At the cold end of a tube-in-tube heat exchanger, four copper tubes have to meet in one tight piece. Distances are from the piece's closed end face, along the exchanger's axis.

- The exchanger's outer tube, 14 mm with a 1 mm wall, ends at 42 mm.
- Its inner tube, 6 mm, runs on through the closed end.
- A return tube, 10 mm with a 0.8 mm wall, comes in square to the axis at 18 mm. Its end stands 6 mm from the axis. Its gas flows on into the ring between inner and outer tube.
- A 2 mm capillary enters through the closed end, parallel to the axis and 5 mm off it, a quarter turn clockwise from the return tube as one looks at the closed end from outside. It runs in to 30 mm.
- Pressure is up to 15 bar, temperature down to about -60 °C.
- The piece is buried in foam and must never leak. Each tube needs a definite stop or a guide for assembly.
- 400 a year.

Four joints close together call for one solid piece, not a fabricated tee. It is copper like the tubes, turned and drilled from 24 mm bar, 50 mm long, and brazed.

The outer tube enters a 14.25 mm socket, 8 mm deep, and stops on the step to a 13 mm bore. That bore leaves 3.5 mm round the inner tube, so the 2 mm capillary fits in with 1 mm on one side and 0.5 mm on the other.

The closed end is 8 mm thick. Its 6.2 mm and 2.2 mm holes guide the inner tube and the capillary and give each an 8 mm lap.

The return tube has a 10.2 mm hole, 6 mm deep from the outside. The drill's point goes on into the bore and opens the way for the gas, while the rim left at either side stops the tube.

The part in CadQuery (millimetres):

```python
"""Cold header."""

import cadquery as cq

TUBE = (10, 0.8, 20)
CAPILLARY = (2, 0.7, 10)
CORE = (6, 0.8, 30)
GAP, SOCKET, SHELL_SOCKET = 0.2, 8, 14.25  # brazing gap and lap
HEADER_D = 24
HEADER_L = 50
HEADER_END = 8
BRANCH_AT = 18
BRANCH_DEPTH = 6
JET_Y, JET_BORE = 5, 13  # the capillary runs along the header's annulus, beside the inner tube

# A tee: the outer tube ends in its socket, the inner one passes through, and the branch stops in the drill's point.
header = (
    cq.Workplane("XY")
    .circle(HEADER_D / 2)
    .circle((CORE[0] + GAP) / 2)
    .extrude(HEADER_L)
    .faces(">Z")
    .workplane()
    .hole(JET_BORE, HEADER_L - HEADER_END)
    .faces(">Z")
    .workplane()
    .hole(SHELL_SOCKET, SOCKET)
)

branch = TUBE[0] + GAP
floor = HEADER_D / 2 - BRANCH_DEPTH
drill = (
    cq.Workplane("XZ", origin=(0, 0, BRANCH_AT))
    .polyline(
        [
            (floor - 0.3 * branch, 0),
            (floor, branch / 2),
            (HEADER_D / 2 + BRANCH_DEPTH, branch / 2),
            (HEADER_D / 2 + BRANCH_DEPTH, 0),
        ]
    )
    .close()
    .revolve(360, (0, 0), (1, 0))
)

jet = (
    cq.Workplane("XY", origin=(0, JET_Y, 0))
    .circle((CAPILLARY[0] + GAP) / 2)
    .extrude(HEADER_END, both=True)
)

result = header.cut(drill).cut(jet)
```
